We mount a small status display behind the end panel of a workshop cart and need something for it to screw to. Sixty a year.

Datum: centre of the panel's window, which is 120 x 108 mm in 4 mm painted steel. The display's body is 119 x 107 mm and passes through from behind. Its flange is 170 x 120 x 4 mm, with two M5 screws, 10 mm long, at x ±75, y 0. The glass stands 11 mm in front of the flange and should end 1 mm below the panel's outside. No screw may show from outside. The display weighs 0.3 kg and is changed from inside the cart.

The glass must end 1 mm inside the panel's face, so the flange sits 12 mm behind that face. The panel takes 4 mm of this and the frame the other 8. That thickness also holds the M5 threads: the screws pass the 4 mm flange and engage 6 mm.

I cut the frame from 8 mm S235 plate by laser and weld it to the back of the panel, so nothing shows outside. Its window is 120 x 108 mm, the same as the panel's, and the display slides through both.

The outside is 170 x 132 mm. The sides are 25 mm wide to carry the screws, and the top and bottom are 12 mm, enough for a weld. The two threads are tapped before welding, while the piece lies flat.

CAD program (CadQuery, mm):

```python
"""Display frame."""

import cadquery as cq

DISPLAY_W = 120
DISPLAY_H = 108
DISPLAY_SCREWS = 150
DISPLAY_FRAME_T = 8

result = (
    cq.Workplane("XY")
    .rect(DISPLAY_SCREWS + 20, DISPLAY_H + 24)
    .extrude(DISPLAY_FRAME_T)
    .edges("|Z")
    .fillet(5)
    .cut(cq.Workplane("XY").rect(DISPLAY_W, DISPLAY_H).extrude(DISPLAY_FRAME_T))
    .cut(
        cq.Workplane("XY")
        .pushPoints([(-DISPLAY_SCREWS / 2, 0), (DISPLAY_SCREWS / 2, 0)])
        .circle(5 / 2)
        .extrude(DISPLAY_FRAME_T)
    )
)
```
